- Glowing ring round the key that a child presses to end a turn on a game board.
- Heights are measured down from the panel's top.
- The panel is ABS, 2.2 thick, with a 25.1 hole.
- The key in the middle is 21 across and travels 0.25. Its flange, 23 across, has its top at 3.5. The key must slide freely and must not come out.
- Lamps shine up from a circuit board at 7.8.
- Fingers press on it and pick at it.
- Indoors; 30,000 a year.

The ring has to pass light and also hold the key in. I mould it in PC, which lets the lamps shine through and can be cemented to the ABS panel.

Its bore is 21.4 mm, 0.2 mm clear of the key all round. That is smaller than the key's 23 mm flange, so the flange catches under the ring by 0.8 mm. The ring's underside is at 3.2 mm, which leaves 0.3 mm above the flange at rest.

The outside is 25 mm, a close fit in the panel's hole with room for cement. The top stands 0.1 mm proud of the panel. Below the panel a flange, 1 mm thick and 27.4 mm across, bears against its underside. It gives the joint more area, and no finger can pull the ring out upward.

CAD program (CadQuery, mm):

```python
"""Light ring, about its own axis. Z points up, and the panel's top lies at z = 15."""

import cadquery as cq

WALL = 2.2  # the panel's thickness
GAP = 0.2  # between mouldings
BOARD_TOP_Z = 15
TURN_D = 21
LIGHT_D = 25
KEY_FLANGE = 1

BOARD_UNDER_Z = BOARD_TOP_Z - WALL

outer, inner, low = LIGHT_D / 2, TURN_D / 2 + GAP, BOARD_UNDER_Z - KEY_FLANGE
ring = (
    cq.Workplane("XZ")
    .polyline(
        [
            (inner + 0.06, BOARD_TOP_Z + 0.1),
            (outer - 0.04, BOARD_TOP_Z + 0.1),
            (outer, BOARD_UNDER_Z),
            (outer + 1.2, BOARD_UNDER_Z),
            (outer + 1.2, low),
            (inner, low),
        ]
    )
    .close()
    .revolve(360, (0, 0, 0), (0, 1, 0))
)

result = ring
```
